Posts hang from a drone's payload beam, each on a single M4 screw that passes down through the beam. This piece sits on top, between screw head and beam.

- The beam is 4 mm aluminium sheet, 24 mm wide, with a 4.5 mm hole.
- The screw is M4 x 20 with a button head 7.6 mm across. It must reach 7 to 9 mm into the post below.
- The post's top is 8 by 12 mm, the longer side along the flight direction.
- Landing shocks pull up to 840 N on the screw, and it must stay tight under constant vibration.
- A hexagonal pillar, 7 mm across flats, stands 24 mm to one side.
- 400 a year.

A screw that clamps only 4 mm of sheet loses its tension as soon as the surfaces settle a little. A solid 8 mm block under the head triples the clamped length to 12 mm, so the same settling costs much less tension. It also leaves 8 mm of the 20 mm screw for the post, in the middle of the allowed range.

Along the beam the cap is 8 mm wide, enough for the 7.6 mm head and in line with the post. Along the flight direction it is 16 mm, 2 mm longer than the post at each end, so it backs the sheet over the post's whole top.

It is cut from 6061 bar, with one 4.5 mm hole drilled in a jig. Both ends are alike, so it can't be fitted the wrong way round.

The part in FreeCAD (millimetres):

```python
"""Post cap."""

import FreeCAD as App
import Part
from FreeCAD import Vector

Z = Vector(0, 0, 1)
CLEAR = {2: 2.4, 2.5: 2.9, 3: 3.4, 4: 4.5, 5: 5.5}  # clearance holes
POST_CAP = (8, 16, 8)


def hole(shape, at, way, d, deep):
    return shape.cut(Part.makeCylinder(d / 2, deep, at, way))


def make_post_cap():
    x, y, z = POST_CAP
    cap = Part.makeBox(x, y, z, Vector(-x / 2, -y / 2, 0))
    return hole(cap, Vector(0, 0, 0), Z, CLEAR[4], z)


result = make_post_cap()
Part.show(result)
```
